Below the door of a laboratory robot, a sill covers the deck's underside and carries the emergency stop. Datum: x from mid-machine, y back from the deck's front edge, z from the bench.

The deck's underside is at z 108 and has M4 threads at x ±130 and ±385, y 13. The door's lower edge hangs at z 109, just in front of the deck. Behind the sill's ends stand the corner pillars, whose faces slant from x 465, y 0 to x 550, y 15.

The stop button has a 16 mm thread, a 24 mm cap and, behind the sheet, contacts 22 mm across and 38 mm deep. Its centre is at x 420, z 78, and it is struck by hand. The sill is in full view and is wiped with alcohol. Plan for 60 a year.

The door leaves only 1 mm above the deck's underside, so the sill hangs from below. A flange 22 mm deep, between x ±455, lies against the deck and takes four M4 screws from beneath. No screw shows from the front.

It is one piece of 1.5 mm 5052 aluminium, laser cut and bent. The face stands 2 mm ahead of the deck. From x 465 outward its ends bend back by 10 degrees and follow the pillars with about 0.5 mm between the sheets. The flange stops before those bends, with reliefs in the corners.

The face is 44 mm high in the middle and 58 mm at the ends. The button sits in the deeper right end, which leaves 20 mm of sheet below its 16.2 mm hole. The contacts have free space behind them.

The blank is too long to tumble, so its edges are brushed to a 0.2 mm break before bending. Powder coating stands the wiping. But its olive alone would leave the red stop without the yellow background that ISO 13850 asks for. So a yellow polyester label 40 mm across, with a 16.2 mm hole, is stuck on the coat before the button goes in. It shows 8 mm of yellow all round the cap and ends 5 mm inside the sheet's nearest edge. The button clamps it, and polyester stands the alcohol too.

CAD program (build123d, mm):

```python
"""Sill. x and z are as in the brief; y starts 375 behind the deck's front edge, which so lies at y -375."""

from dataclasses import dataclass, replace
from build123d import *

DOWN = (0, 0, -1)
LOW = (Align.CENTER, Align.CENTER, Align.MIN)
CLEAR = {2.5: 2.9, 3: 3.4, 4: 4.5, 5: 5.5, 6: 6.6}
COUNTERBORE = {2.5: 5.2, 3: 6.2, 4: 8.2, 5: 9.5, 6: 11}
WIDTH = 1100
FRONT = -375
SHEET, BEND_R = 1.5, 1.5
EDGE_BREAK = 0.2  # the blank is too long to tumble, so it is brushed at the bench before bending
OPENING_X = 465
PILLAR_SLANT = 15
SILL_X, SILL_Y, SILL_BOTTOM, SILL_ARCH_X, SILL_ARCH_Z = 535, FRONT - 2, 50, 405, 64
FLANGE = 22  # its depth, from the front of the face
STOP_AT, BUTTON_D, PANEL_PLAY = (420, 78), 16, 0.2
DECK_Z, DECK_T = 120, 12
BASE_TOP = DECK_Z - DECK_T


@dataclass(frozen=True)
class Screws:
    """Like screws. Each spot is the seat under a head and the way from tip to head; grip is what they pass before their thread."""

    d: float
    length: int
    grip: float
    spots: tuple
    head: str = "Cap"

    @property
    def places(self):
        return [Plane(at, z_dir=way).location for at, way in self.spots]

    def on(self, *frames):
        return replace(self, spots=tuple((point(f, at), heading(f, way)) for f in frames for at, way in self.spots))

    def both_sides(self):
        return replace(self, spots=self.spots + tuple(((-at[0], *at[1:]), (-way[0], *way[1:])) for at, way in self.spots))


def point(frame, at=(0, 0, 0)):
    return tuple(round(v, 4) for v in (frame * Pos(*at)).position)


def heading(frame, way):
    return tuple(round(b - a, 4) for a, b in zip(point(frame), point(frame, way)))


def screws(d, length, grip, way, seats, head="Cap"):
    return Screws(d, length, grip, tuple((seat, way) for seat in seats), head)


SILL_SCREWS = screws(4, 8, SHEET, DOWN, [(x, SILL_Y + 15, BASE_TOP - SHEET) for x in (130, 385)], "Button").both_sides()


def block(xs, ys, zs, mode=Mode.ADD):
    with Locations((min(xs), min(ys), min(zs))):
        Box(abs(xs[1] - xs[0]), abs(ys[1] - ys[0]), abs(zs[1] - zs[0]), align=Align.MIN, mode=mode)


def about(middle, size):
    return (middle - size / 2, middle + size / 2)


def disc(d, z0, z1, places=((0, 0),), mode=Mode.ADD):
    with Locations(*places), Locations((0, 0, min(z0, z1))):
        Cylinder(d / 2, abs(z1 - z0), align=LOW, mode=mode)


def hole(d, z0, z1, places=((0, 0),)):
    disc(d, z0, z1, places, Mode.SUBTRACT)


def clearance(joint, sunk=0):
    hole(CLEAR[joint.d], 0, -joint.grip - 1, joint.places)
    if sunk:
        hole(COUNTERBORE[joint.d], 0, sunk, joint.places)


def outline(points, plane, amount, mode=Mode.ADD, rounds=None):
    """A prism on a polygon; rounds gives a radius for corners by their number."""
    with BuildSketch(plane) as sketch:
        Polygon(*(points if area(points) > 0 else points[::-1]), align=None)
        for k, radius in (rounds or {}).items():
            fillet(sketch.vertices().sort_by_distance((*points[k], 0))[0], radius)
    extrude(sketch.sketch, amount, mode=mode)


def area(points):
    return sum(a[0] * b[1] - a[1] * b[0] for a, b in zip(points, [*points[1:], points[0]]))


def folded(points, plane, amount, sheet=SHEET, radius=None):
    """Bent sheet: its section has one face on the points and the metal to their left."""
    at = [Vector(*p) for p in points]
    left = [Vector(a.Y - b.Y, b.X - a.X).normalized() for a, b in zip(at, at[1:])]
    mitres = [left[0], *((a + b) / (1 + a.dot(b)) for a, b in zip(left, left[1:])), left[-1]]
    other = [tuple(p + m * sheet)[:2] for p, m in zip(at, mitres)]
    rounds, inner = {}, radius or BEND_R * sheet / SHEET
    for k, (a, b) in enumerate(zip(left, left[1:]), 1):
        rounds[k], rounds[2 * len(at) - 1 - k] = (inner + sheet, inner) if a.cross(b).Z > 0 else (inner, inner + sheet)
    outline([*points, *other[::-1]], plane, amount, rounds=rounds)


def break_edges(sheet, size):
    """Chamfers the cut edges on both faces of a sheet, over its bends too. Round holes are left, as the screws and the stop button cover them."""
    if not size:
        return
    beside = {}
    for face in sheet.faces():
        for edge in face.edges():
            beside.setdefault(edge, []).append(face)
    skin, cut = list(sheet.faces().sort_by(SortBy.AREA)[-2:]), []
    for face in skin:
        for edge in (e for e in face.edges() if not e.is_closed):
            other = next(f for f in beside[edge] if f != face)
            if other.normal_at(edge @ 0.5).dot(face.normal_at(edge @ 0.5)) < 0.99:
                cut.append(edge)
            elif other not in skin:
                skin.append(other)
    chamfer(cut, size)


def plan(z):
    """Sketch in x and y, rising from z."""
    return Plane.XY.offset(z)


def front_view(y):
    """Sketch in x and z, growing from y toward the front."""
    return Plane.XZ.offset(-y)


def side_view(x):
    """Sketch in y and z, growing from x to the right."""
    return Plane.YZ.offset(x)


BEND_ZONE = BEND_R + SHEET
SLOPE = PILLAR_SLANT / (WIDTH / 2 - OPENING_X)
edge = EDGE_BREAK

end, flange = (SILL_X, SILL_Y + SLOPE * (SILL_X - OPENING_X)), OPENING_X - 10
with BuildPart() as sill:
    folded([(-end[0], end[1]), (-OPENING_X, SILL_Y), (OPENING_X, SILL_Y), end], plan(SILL_BOTTOM), BASE_TOP - SILL_BOTTOM)
    block(about(0, 2 * flange + 4), (SILL_Y, SILL_Y + SHEET), (BASE_TOP - BEND_ZONE - SHEET, BASE_TOP), Mode.SUBTRACT)  # bend reliefs
    folded([(SILL_Y + FLANGE, BASE_TOP), (SILL_Y, BASE_TOP), (SILL_Y, SILL_ARCH_Z)], side_view(-flange), 2 * flange)
    outline([(-SILL_ARCH_X - 6, SILL_BOTTOM), (SILL_ARCH_X + 6, SILL_BOTTOM), (SILL_ARCH_X - 6, SILL_ARCH_Z), (6 - SILL_ARCH_X, SILL_ARCH_Z)], front_view(SILL_Y + SHEET), SHEET, Mode.SUBTRACT)
    hole(BUTTON_D + PANEL_PLAY, 0, -SHEET, [front_view(SILL_Y).location * Pos(*STOP_AT)])  # the stop button sits here on a yellow label, 40 across
    clearance(SILL_SCREWS)
    break_edges(sill, edge)

result = sill.part
```
